Machine fence posts plug into sockets, and each socket needs something to hold it to a concrete floor.

- Socket: steel tube, 70 mm square, wall 4 mm, welded upright in the middle.
- Floor: concrete, two 12 mm concrete screws for each post. Their heads are 24 mm across and must be reached with a socket spanner beside the tube.
- Load: a 500 N push on the fence at 1.1 m, square to the fence line, from either side. That is 550 N m at the floor. Along the line, neighbouring panels hold the post.
- People walk close by, so no sharp edges.
- Paint has to last in a hall with dust and spatter.
- 750 a year.

The push comes across the fence, so the plate is long that way and narrow along it: 220 × 76 mm. The 76 mm leaves a 3 mm ledge on each side of the socket for the weld.

One 13.5 mm hole lies 88 mm out on each side. The far screw works against the opposite edge, 198 mm away: 550 / 0.198 = 2.8 kN. Between the socket and the screw's head there are 41 mm for the spanner.

The floor pushes back as hard at that edge, 75 mm from the socket's face, and bends the plate there by 2.8 kN × 75 mm = 210 N m. At 12 mm thick it sees 115 MPa; at 8 mm it would be about 260 MPa, over the yield of S235.

With 750 a year and no bends, laser cutting makes outline and holes in one go. The corners have 6 mm radii, and tumbling breaks all edges at once, which also helps the paint hold.

The model, in build123d:

```python
"""Fence foot."""

import math
from build123d import *

CLEAR = {3: 3.4, 4: 4.5, 5: 5.5, 6: 6.6, 8: 9, 10: 11, 12: 13.5, 16: 17.5}  # ISO 273, medium
PLATE = 12
FENCE_FOOT = (76, 220, PLATE)
FENCE_ANCHOR = 88
CUT = Mode.SUBTRACT
ON_FLOOR = (Align.CENTER, Align.CENTER, Align.MIN)


def polar(radius, angle):
    return radius * math.cos(math.radians(angle)), radius * math.sin(math.radians(angle))


def ring(count, circle, start=None):
    """Points on a bolt circle; without a start they straddle the first axis."""
    return [polar(circle / 2, (180 / count if start is None else start) + 360 * k / count) for k in range(count)]


def rectangle(u0, v0, u1, v1, radius=0):
    return [(u0, v0, radius), (u1, v0, radius), (u1, v1, radius), (u0, v1, radius)]


def outline(points, bevel=False):
    """A face through corners (u, v) or (u, v, radius); with bevel the third number is a chamfer."""
    spots, runs = [Vector(p[0], p[1]) for p in points], []
    for k, p in enumerate(points):
        here, size = spots[k], p[2] if len(p) > 2 else 0
        back, ahead = (spots[k - 1] - here).normalized(), (spots[(k + 1) % len(spots)] - here).normalized()
        half = math.radians(back.get_angle(ahead)) / 2
        reach = size if bevel else size / math.tan(half)
        crown = here + (back + ahead).normalized() * (size / math.sin(half) - size) if size and not bevel else None
        runs.append((here + back * reach, crown, here + ahead * reach))
    edges = []
    for (start, crown, end), (following, _, _) in zip(runs, runs[1:] + runs[:1]):
        if (end - start).length > 1e-6:
            edges.append(Edge.make_line(start, end) if crown is None else Edge.make_three_point_arc(start, crown, end))
        if (following - end).length > 1e-6:
            edges.append(Edge.make_line(end, following))
    return Face(Wire(edges))


def pad(shape, thickness, plane=Plane.XY, mode=Mode.ADD, taper=0):
    """Extrudes an outline from the plane along its normal."""
    face = shape if isinstance(shape, Face) else outline(shape)
    face = face if face.normal_at().Z * thickness > 0 else -face
    extrude(face.moved(plane.location), abs(thickness), dir=plane.z_dir * math.copysign(1, thickness), taper=taper, mode=mode)


def studs(spots, diameter, height, plane=Plane.XY, mode=Mode.ADD):
    """Cylinders that stand on the plane."""
    with Locations(*[plane.location * Pos(*spot) for spot in spots]):
        Cylinder(diameter / 2, height, align=ON_FLOOR, mode=mode)


def centred(width, height, radius=0):
    return rectangle(-width / 2, -height / 2, width / 2, height / 2, radius)


def plate(shape, thickness, *patterns):
    """A flat piece with groups of through holes (spots, diameter)."""
    with BuildPart() as piece:
        pad(shape, thickness)
        for spots, diameter in patterns:
            studs(spots, diameter, thickness, mode=CUT)
    return piece.part


result = plate(centred(*FENCE_FOOT[:2], 6), FENCE_FOOT[2], (ring(2, 2 * FENCE_ANCHOR), CLEAR[12]))
```
